Cable troughs beside a camera track are held down on steel sleepers by pairs of these, 180 a year in all. Measured from the trough's middle and up from the sleeper, the trough's foot is 3 mm thick and reaches out to 50, its wall stands at 43 and has a rib at height 32, and the sleeper, 40 mm wide, has an M5 thread at 66. The trough must not lift or sway when a chain of 0.8 kg/m runs through it at 10 m/s, yet each 2 m length has to slide by 1.5 mm as it warms, out of doors.

Every clamp has the same section, so 180 a year are sawn from one extruded bar and need only a drilled hole. Each is 36 mm long, a little less than the sleeper's width.

The section works as a lever. Its heel stands on the sleeper from 75 to 80, its toe lies on the trough's foot, and the underside between them is 1 mm clear. The screw at 66 therefore always presses the toe down, with about 0.4 of its pull. The clamp's screw stands beside the trough, which can slide beneath the toe.

An upright lip, 5 mm thick, stands 0.5 mm from the trough's wall and keeps it from swaying. It ends at 28, under the rib. With the M5 screw tightened to 3 kN, the 7 mm section at the hole sees about 90 MPa, roughly half of the alloy's yield.

CAD program (CadQuery, mm):

```python
"""Trough clamp. It rocks on its heel, so the screw presses its toe on the trough's foot."""

import cadquery as cq

TROUGH_W = 80
TROUGH_WALL = 3
TROUGH_FOOT = 50
CLAMP_L, CLAMP_T, CLAMP_H, CLAMP_HOLE, CLAMP_END = 36, 8, 28, 66, 80  # the last two from the trough's middle
CLEAR = {3: 3.4, 4: 4.5, 5: 5.5, 6: 6.6, 8: 9, 10: 11}

toe, heel = TROUGH_W / 2 + TROUGH_WALL + 0.5, TROUGH_FOOT + 0.5
clamp = (
    cq.Workplane("XZ")
    .polyline([
        (heel, 1),
        (CLAMP_END - 5, 1),
        (CLAMP_END - 5, 0),
        (CLAMP_END, 0),
        (CLAMP_END, CLAMP_T),
        (toe + 5, CLAMP_T),
        (toe + 5, CLAMP_H),
        (toe, CLAMP_H),
        (toe, TROUGH_WALL),
        (heel, TROUGH_WALL),
    ])
    .close()
    .extrude(CLAMP_L / 2, both=True)
    .copyWorkplane(cq.Workplane("XY", origin=(0, 0, CLAMP_T)))
    .pushPoints([(CLAMP_HOLE, 0)])
    .hole(CLEAR[5], CLAMP_T)
)

result = clamp
```
